- A gripper's blade slides under the edge of a bundle of paper bags. At its tip, this piece must roll over the bags so that the blade doesn't catch or tear them.
- Datum: a fixed steel pin, 6 mm across, lying across the blade.
- The blade's underside is 10.5 mm below the pin's axis and its front edge 10.85 mm ahead. The front edge is bevelled below and above; its corners there are rounded to 4 mm, and reach 11.34 mm from the axis below and 11.9 mm above.
- Above, rubber pads on both sides reach 11.8 mm over the axis. They do the gripping, so nothing may stand higher.
- Slot: 10 mm wide; its rear wall is 13 mm behind the axis.
- Speed 300 mm/s. Worst push 250 N, if the tip runs into something.
- Paper dust, no greasing. 5,000 a year.

The roller has to touch first in front and below, but stay under the pads. A radius of 11 mm stands 0.5 mm proud of the blade underneath, and 0.8 mm below the pads. Behind, 2 mm remain to the slot's wall.

In front, the roller can't do it alone. The blade's corners, as the brief gives them, stand proud of it, the lower by 0.34 mm and the upper by 0.9 mm, and straight ahead it leads by 0.15 mm, of which the play on the pin takes 0.1 mm. A larger roller is no cure: to pass the upper corner it would need a radius of over 12 mm, and the pads end at 11.8 mm. So the blade's designer is asked to round its nose to 10.5 mm about the pin's axis, from the underside up to the pads. The roller is drawn for that nose: with the play taken up, it leads by 0.4 mm all round it and stays 0.7 mm under the pads. Until the blade has it, its corners meet the bags first.

It is 9.4 mm wide, so it has 0.3 mm on each side of the slot. The bore of 6.2 mm runs directly on the pin; there is no room or need for a bearing at 4 turns a second.

Acetal runs dry on steel and doesn't mark paper. The worst push spreads over 6 x 7.4 mm of bore, or 5.6 MPa, which it bears for the moment of a collision.

Edges are chamfered by 1 mm, so that they don't cut into the bags. It is turned from rod in one clamping.

The model, in OpenSCAD:

```openscad
// Tip roller, stood on end: Z is the pin's axis, and the origin lies on it at the middle of the roller's width.

$fn = 96;

width = 9.4;
outer = 22;  // diameter
bore = 6.2;  // diameter
edge = 1;    // chamfer of every open edge

module tip_roller() {
    r = outer / 2;
    b = bore / 2;
    h = width / 2;

    rotate_extrude()
        polygon([
            [b + edge, -h],
            [r - edge, -h],
            [r, -h + edge],
            [r, h - edge],
            [r - edge, h],
            [b + edge, h],
            [b, h - edge],
            [b, -h + edge]
        ]);
}

tip_roller();
```
